- Joins a gearmotor's shaft to a drive shaft in line with it. Datum: the motor shaft's tip.
- Motor shaft: 5.97 mm, with a flat 2.5 mm from its axis over the last 12 mm.
- Drive shaft: 6.33 mm, starting 0.5 mm beyond the tip, with a flat 2.7 mm from its axis all along.
- It must pass through a 12.7 mm hole in a wall. The wall's inner face is 0.3 mm beyond the tip.
- Behind the wall it turns in a 13.5 mm bore. The only access there is a 3 mm key hole from above, 4.45 mm back from the tip. Beyond the wall it is open from above.
- A pulley begins 9.05 mm beyond the tip; the gearbox boss is 15 mm behind it.
- It carries 0.6 N m, briefly 1.8, and must come apart for service.
- 500 a year.

Both shafts have flats, so one set screw on each carries the torque and comes undone again.

The body is 303 stainless steel, 11.5 mm across, which leaves 0.6 mm all round in the wall's hole. It is 19 mm long and stops 0.25 mm short of the pulley. Half is bored 6 mm and half 6.35 mm, both reamed in one chucking so that they share an axis.

Access places the screws. One lies under the key hole. The other is 7.5 mm along, 3.05 mm past the motor shaft's tip, where its 4.8 mm hole just clears the wall and can be reached from above. Both face the same way, so the two flats line up.

The thinner wall is 2.6 mm, about three turns of 10-32 thread.

The model, in CadQuery:

```python
"""Coupler, drawn from its motor end: the motor shaft's tip is at z = 10.2, the pulley lies towards +Z, and +X is up."""

import cadquery as cq

SET_D = 4.8
SHAFT_BORE = 6.35
COUPLER_D, COUPLER_L, COUPLER_SCREWS = 11.5, 19, (-3.75, 3.75)
EDGE = 0.3  # chamfer on turned pieces
MOTOR_BORE = 6
HUB_D = 25.4


def set_screw_holes(*heights):
    return (
        cq.Workplane("YZ")
        .pushPoints([(0, z) for z in heights])
        .circle(SET_D / 2)
        .extrude(HUB_D)
    )


def ring(d, bore, length):
    return (
        cq.Workplane("XY")
        .circle(d / 2)
        .extrude(length)
        .edges("%CIRCLE")
        .chamfer(EDGE)
        .faces(">Z")
        .workplane()
        .hole(bore)
    )


result = (
    ring(COUPLER_D, MOTOR_BORE, COUPLER_L)
    .faces(">Z")
    .workplane()
    .hole(SHAFT_BORE, COUPLER_L / 2)
    .cut(set_screw_holes(*[COUPLER_L / 2 + z for z in COUPLER_SCREWS]))
)
```
